Water for a 1,112 mm wide roller brush comes from one pipe along its hood. Two per robot, 120 a year.

Everything is measured from the pipe's middle.
- Six clamp-on nozzles for 22 mm pipe, at ±92, ±276 and ±460, all pointing the same way. Each seals with an O-ring round a 6 mm hole and sprays 0.9 L/min.
- Two clips for 22 mm pipe at ±384.5.
- The feed hose arrives 608 mm from the middle. Its G3/8 elbow has its hose axis 18 mm beyond the face it seals on, and an 8 mm thread.
- The other end takes a G3/8 plug with a 12 mm thread. Both fittings seal with a ring on the pipe's end face.
- Either end may become the feed end.

Working pressure is 4 bar, proof pressure 8. The everyday lathe takes 1,000 mm; a long-bed one is available.

Clips and nozzles fix the outside at 22 mm. I choose 3.5 mm of wall because the 15 mm bore is then the core size for a G3/8 tap, and 2.7 mm still remains outside the thread. Pressure asks far less: 0.8 × 15 / 7 = 1.7 MPa at 8 bar.

The hose at 608 puts the end face at 590. Both ends are made alike, so the pipe is 1,180 long and fits either way round. Each end is threaded 15 deep, which takes the longer plug.

A sawn face would leak under the sealing rings, so the 6061-T6 tube is sawn long and both ends are faced square. At this length that is a job for the long-bed lathe.

Six 6 mm holes are drilled through one wall, in line, 184 apart. All six nozzles together pass 5.4 L/min, only 0.5 m/s in the bore, so the far ones get nearly the same pressure as the first.

The model, in OpenSCAD:

```openscad
// Spray pipe.

$fn = 96;

G38 = 16.662;  // G3/8
PIPE_D = 22;
PIPE_WALL = 3.5;
PIPE_END = 590;
PIPE_THREAD = 15;
NOZZLES = 6;
NOZZLE_PITCH = 184;
NOZZLE_HOLE = 6;

eps = 0.01;

NOZZLE_ZS = [for (k = [0 : NOZZLES - 1]) (k - (NOZZLES - 1) / 2) * NOZZLE_PITCH];

module pipe() {
    difference() {
        cylinder(d = PIPE_D, h = 2 * PIPE_END, center = true);
        cylinder(r = PIPE_D / 2 - PIPE_WALL, h = 2 * PIPE_END + 2 * eps, center = true);

        // G3/8
        for (end = [0, 1])
            mirror([0, 0, end])
                translate([0, 0, PIPE_END - PIPE_THREAD])
                    cylinder(d = G38, h = PIPE_THREAD + eps);

        for (z = NOZZLE_ZS)
            translate([0, 0, z])
                rotate([0, 90, 0])
                    cylinder(d = NOZZLE_HOLE, h = PIPE_D);
    }
}

pipe();
```
